- Gives a switch frame a place for its bonding lead. The earthed panel behind the frame carries any fault current; this part only bonds.
- Datum: the axis of an M6 tie rod, at the outer face of a steel foot. The tab is clamped there under a 12 mm washer.
- The rod's end stands 14 mm out from that face.
- A panel screw with a 16 mm head sits 23 mm out, level with the rod. Its key comes from the front and must pass.
- The lead has a lug for an M10 bolt. The bolt has a 16 mm hexagon head and 20 mm washers, and its axis is vertical, 19 mm out from the face.
- Indoor, dry; 5,000 a year.
- Room outward: 45 mm.

With no fault current to carry, 1.5 mm DC01 steel is enough. It is stamped, bent once and zinc plated. The smallest section, beside the M10 hole, is (26 − 11) × 1.5 = 22.5 mm², which suits bonding and no more.

The tab hangs from the rod and turns outward 32 mm below it. At that distance the top of the M10 head is still 24 mm below the rod's axis, well clear of the panel screw and its key.

The outward leg reaches 34 mm. Its 11 mm hole, 19 mm out, leaves the 20 mm washers flat metal on both sides, clear of the bend. The tab runs 12 mm above the 6.6 mm rod hole, and its free corners have a 2 mm radius.

The model, in FreeCAD:

```python
"""Earth tab. Origin on the rod's axis at the foot's outer face; y points down, z outward."""

import FreeCAD as App
import Part
from FreeCAD import Vector

CLEAR = {5: 5.5, 6: 6.6, 8: 9, 10: 11}  # clearance holes, ISO 273
CORNER = 2
TAB_T, TAB_W, TAB_UP, TAB_DROP, TAB_OUT, EARTH_AT = 1.5, 26, 12, 32, 34, 19


def edges_at(shape, y, z):
    """Edges whose centre lies at the given y and z."""
    return [e for e in shape.Edges
            if abs(e.CenterOfMass.y - y) < 1e-4 and abs(e.CenterOfMass.z - z) < 1e-4]


# L profile, extruded across the width
x = -TAB_W / 2
profile = Part.makePolygon([
    Vector(x, -TAB_UP, 0),
    Vector(x, TAB_DROP, 0),
    Vector(x, TAB_DROP, TAB_OUT),
    Vector(x, TAB_DROP - TAB_T, TAB_OUT),
    Vector(x, TAB_DROP - TAB_T, TAB_T),
    Vector(x, -TAB_UP, TAB_T),
    Vector(x, -TAB_UP, 0),
])
tab = Part.Face(profile).extrude(Vector(TAB_W, 0, 0))

# bend, radius 1.5 * TAB_T at mid-thickness
tab = tab.makeFillet(2 * TAB_T, edges_at(tab, TAB_DROP, 0))
tab = tab.makeFillet(TAB_T, edges_at(tab, TAB_DROP - TAB_T, TAB_T))

# rounded corners at both ends
tab = tab.makeFillet(CORNER, edges_at(tab, TAB_DROP - TAB_T / 2, TAB_OUT))
tab = tab.makeFillet(CORNER, edges_at(tab, -TAB_UP, TAB_T / 2))

# holes
tab = tab.cut(Part.makeCylinder(CLEAR[6] / 2, 3 * TAB_T, Vector(0, 0, -TAB_T)))
tab = tab.cut(Part.makeCylinder(CLEAR[10] / 2, 3 * TAB_T,
                                Vector(0, TAB_DROP + TAB_T, EARTH_AT), Vector(0, -1, 0)))

result = tab
Part.show(result)
```
